Make the cargo floor of a delivery robot's box, 20 a year. From the box's centre in mm, panels stand at x = ±300 and y = ±225. The floor lies on 20 mm slotted rails along all four edges and on two cross members at x = ±108. Uprights 20 mm square stand at x = -290, 0 and 290, y = ±215.

Post screws, M5, pass at (±290, ±164). Cable ducts are screwed down with M5 at (-290, ±21), (18 and 60, -215) and (290, -89 and -131), over 18 mm grommets at (-266, 0), (39, -191) and (266, -110). A central hatch has M5 screws at (±108, ±100). Through its opening go two batteries, 155 x 181 together, and a 60 x 250 bar, and a straight driver must reach screws at (±91, 0 and ±115). A 400 x 300 crate presses with 600 N in a jolt. Rain that gets in must drain.

Rails carry the floor on all sides, so it can be a flat laser-cut sheet of 1.2 mm 5052-H32. The widest free strip is 162 mm, between a cross member and an end rail. The crate's 600 N over 400 x 300 is 0.005 MPa, which bends that strip to about 68 MPa.

The sheet is 599 x 449, half a millimetre short of the panels all round. Notches of 21 mm clear the six uprights. The gaps round them are only 0.5 mm wide, which water can bridge, and at the corners they lie over the rails, so they can't be relied on to drain the floor. An 8 mm drain hole near each corner, at (±270, ±195), does that; it is 6 mm clear of the rails.

The opening is 196 x 260. Its long edges lie flush with the inner faces of the cross members, so the sheet is backed right up to the edge. It passes the 250 mm bar flat and leaves the outermost driver positions 7 mm inside the edge in x.

Four further holes at (±145, ±215) hold the sheet to the side rails. All screw holes are 5.5 mm; slot nuts can shift to meet all but those for the posts.

The part in CadQuery (millimetres):

```python
"""Box floor."""

import cadquery as cq

PANEL = 1.2
CLEAR = {3: 3.4, 4: 4.5, 5: 5.5, 6: 6.6, 8: 9}  # clearance holes, ISO 273
RAIL = 20
LENGTH = 600
FRAME_W = 348
RAIL_X = (LENGTH - RAIL) / 2
RAIL_Y = (FRAME_W - RAIL) / 2
JOIST_X = 108
FLOOR_WINDOW = (196, 260)
FLOOR_HATCH_SCREWS = [(s * JOIST_X, y) for s in (-1, 1) for y in (-100, 100)]
BOX_W = 450
BOX_RAIL_Y = (BOX_W - RAIL) / 2
FLOOR_SCREWS = [(x, s * BOX_RAIL_Y) for x in (-145, 145) for s in (-1, 1)]
FLOOR_DRAIN_D, FLOOR_DRAINS = 8, [(x, y) for x in (-270, 270) for y in (-195, 195)]  # clear of the rails
STRIKER_AT = (-20, -186)
LATCH = (70, 28, 32)
LATCH_X = STRIKER_AT[0] + 4 + LATCH[0] / 2
DEPTH_Y = -110  # depth camera
LEAD_HOLE = 18
DUCT_WAY = 34
DUCT_PITCH = 42
LATCH_LEAD = 20

DUCT_FEET = {  # on the panels, x inward
    "Stop duct": cq.Location((-LENGTH / 2, 0, 0)),
    "Latch duct": cq.Location((LATCH_X + LATCH_LEAD, -BOX_W / 2, 0), (0, 0, 90)),
    "Camera duct": cq.Location((LENGTH / 2, DEPTH_Y, 0), (0, 0, 180)),
}
DUCT_SCREWS = [(RAIL / 2, s * DUCT_PITCH / 2, 0) for s in (-1, 1)]


def on_feet(points):
    """Points given from a duct's foot, placed at every foot."""
    places = [(foot * cq.Location(point)).toTuple()[0] for foot in DUCT_FEET.values() for point in points]
    return [(x, y) for x, y, _ in places]


FLOOR_WAYS = on_feet([(DUCT_WAY, 0, 0)])

window = cq.Workplane("XY").rect(*FLOOR_WINDOW).extrude(PANEL).edges("|Z").fillet(6)

# Lies on the bottom rails, notched round the uprights
floor = (
    cq.Workplane("XY")
    .rect(LENGTH - 1, BOX_W - 1)
    .extrude(PANEL)
    .cut(cq.Workplane("XY").rarray(RAIL_X, 2 * BOX_RAIL_Y, 3, 2).rect(RAIL + 1, RAIL + 1).extrude(PANEL))
    .cut(window)
    .pushPoints(FLOOR_SCREWS + FLOOR_HATCH_SCREWS + on_feet(DUCT_SCREWS))
    .circle(CLEAR[5] / 2)
    .cutThruAll()
    .rarray(2 * RAIL_X, 2 * RAIL_Y, 2, 2)
    .circle(CLEAR[5] / 2)
    .cutThruAll()
    .pushPoints(FLOOR_WAYS)
    .circle(LEAD_HOLE / 2)
    .cutThruAll()
    .pushPoints(FLOOR_DRAINS)
    .circle(FLOOR_DRAIN_D / 2)
    .cutThruAll()
)

result = floor
```
